Behind two battery bays, a cross wall must stop the cartridges and separate them from the electronics, yet let leads and battery gas through. From the case's middle, underside and front plane, its front face is at depth 345.4. The floor's top is at height 1.2, the lid at 84.6, and the side walls are 429.6 apart inside, with top flanges 404 apart. The wall slides in from the rear, past a 1.3 mm high thread collar on each side at depth 401, height 65.5. It also passes under a thread collar on each top flange, at x = ±208.5 and depth 459.5, which reaches down to height 82.3.

Leads pass at x = 0.15 through two upright oval grommets, made for 26 x 9 openings, centred at heights 26.5 and 56.5. The cartridges' tops are at height 67.6. Each weighs 11 kg and rests here with 108 N if the case is tipped on its back. Gas needs at least 0.6 cm² of opening, placed high. Posts for a circuit board start at depth 359.9. Yearly need: 4,000.

A web with flanges all round is stiff and can be welded to the floor and walls. I bend it from 1.21 mm steel DC01 and coat it with the case. The flanges point to the rear, so the bays keep a flat stop face. They are 14 deep, enough for spot welds, and end 0.5 mm before the board posts.

The side ears leave 0.2 mm to each wall for bend scatter. They stop at height 56, and above that the web is cut back to x = ±210.2, because a full-height ear would strike the thread collars on its way in. The top flange is 400 long and fits between the case's own. Beside it the web's corners reach height 82.2, only 0.1 mm below the collars on the case's flanges. The wall is therefore leaned forward by about 5° as it passes them, which gives 0.5 mm.

Two 26 x 9 slots take the grommets. Twelve slots of 24 x 5 sit at height 74, above the cartridges, where hydrogen gathers. Together they give 13.8 cm², over twenty times the need.

CAD program (FreeCAD, mm):

```python
"""Bulkhead. The origin is in the case's middle, on its underside, 32 in front of its front plane; y runs to the rear."""

import math

import FreeCAD as App
import Part
from FreeCAD import Vector

WIDTH, HEIGHT = 432, 85.5
T, THIN = 1.21, 0.91  # 18 and 20 gauge, bent at a radius of one thickness
WALL_X, WALL_H = WIDTH / 2 - T, HEIGHT - THIN
EAR_X = WALL_X - 0.2  # a panel between the walls leaves room for the coat and the bends' scatter
WEB_X = EAR_X - 2 * T  # half its flat
LIP, FLANGE_X = 14, 200  # flanges
BLOCK_L = 151
PAD_T = 3
TRAY_Y = 69.5
TRAY_L, EAR_GAP = 2 * BLOCK_L + PAD_T + 2 * THIN, 0.2
BULKHEAD_Y = TRAY_Y + TRAY_L + EAR_GAP + THIN
DUCT_X = (T - THIN) / 2
NOSE_Z = 41.5
GROMMET_Z = (NOSE_Z + 15, NOSE_Z - 15)
GROMMET = (26, 9)
BACKWARD = App.Rotation(Vector(1, 0, 0), -90)


def block(x, y, z):
    """A box between the given faces."""
    size = [abs(b - a) for a, b in (x, y, z)]
    return Part.makeBox(*size, Vector(min(x), min(y), min(z)))


def strip(points, along, t=T):
    """Sheet folded twice along its middle line, the same way at right angles, and extruded by a vector."""
    start, p, q, end = points
    a, b = (p - start).normalize(), (q - p).normalize()
    radius, k = 1.5 * t, math.sqrt(0.5)
    c1 = p + (b - a) * radius
    c2 = q - (a + b) * radius
    sides, ends = [], []
    for r in (radius + t / 2, radius - t / 2):  # outside and inside of the bends
        first, last = start - b * (r - radius), end + b * (r - radius)
        sides.append([
            Part.LineSegment(first, c1 - b * r).toShape(),
            Part.Arc(c1 - b * r, c1 + (a - b) * (r * k), c1 + a * r).toShape(),
            Part.LineSegment(c1 + a * r, c2 + a * r).toShape(),
            Part.Arc(c2 + a * r, c2 + (a + b) * (r * k), c2 + b * r).toShape(),
            Part.LineSegment(c2 + b * r, last).toShape(),
        ])
        ends.append((first, last))
    (outer_first, outer_last), (inner_first, inner_last) = ends
    outline = Part.Wire(
        sides[0]
        + [Part.LineSegment(outer_last, inner_last).toShape()]
        + sides[1][::-1]
        + [Part.LineSegment(inner_first, outer_first).toShape()]
    )
    return Part.Face(outline).extrude(along)


def on_rear(x, z, y):
    return App.Placement(Vector(x, y, z), BACKWARD)


def cross_panel(y, way, ear, ear_z):
    """A web across the case with its face at y; flanges and side ears point along way."""
    m, x, top, low = y + way * T / 2, EAR_X - T / 2, WALL_H - T / 2, T + T / 2
    web = block((-WEB_X, WEB_X), (y, y + way * T), (3 * T, WALL_H - 2 * T))
    z = ear_z[0]
    ears = strip(
        [Vector(-x, y + way * ear, z), Vector(-x, m, z), Vector(x, m, z), Vector(x, y + way * ear, z)],
        Vector(0, 0, ear_z[1] - z),
    )
    lip = y + way * LIP
    flanges = strip(
        [Vector(-FLANGE_X, *yz) for yz in ((lip, top), (m, top), (m, low), (lip, low))],
        Vector(2 * FLANGE_X, 0, 0),
    )
    return web.fuse(ears).removeSplitter().fuse(flanges).removeSplitter()


def slots(places, length, width, angle=0):
    a, r = (length - width) / 2, width / 2
    outline = Part.Wire([
        Part.LineSegment(Vector(-a, -r, -T), Vector(a, -r, -T)).toShape(),
        Part.Arc(Vector(a, -r, -T), Vector(a + r, 0, -T), Vector(a, r, -T)).toShape(),
        Part.LineSegment(Vector(a, r, -T), Vector(-a, r, -T)).toShape(),
        Part.Arc(Vector(-a, r, -T), Vector(-a - r, 0, -T), Vector(-a, -r, -T)).toShape(),
    ])
    slot = Part.Face(outline).extrude(Vector(0, 0, 2 * T))
    slot = slot.rotated(Vector(0, 0, 0), Vector(0, 0, 1), angle)
    return [slot.transformed(place.toMatrix()) for place in places]


panel = cross_panel(BULKHEAD_Y, 1, LIP, (3 * T, 56))
cuts = [
    block((s * (WEB_X - 2), s * WALL_X), (BULKHEAD_Y, BULKHEAD_Y + T), (56, WALL_H))
    for s in (-1, 1)
]
cuts += slots([on_rear(DUCT_X, z, BULKHEAD_Y) for z in GROMMET_Z], *GROMMET, 90)
cuts += slots([on_rear(s * x, 74, BULKHEAD_Y) for s in (-1, 1) for x in range(35, 200, 30)], 24, 5)

result = panel.cut(cuts).removeSplitter()
Part.show(result)
```
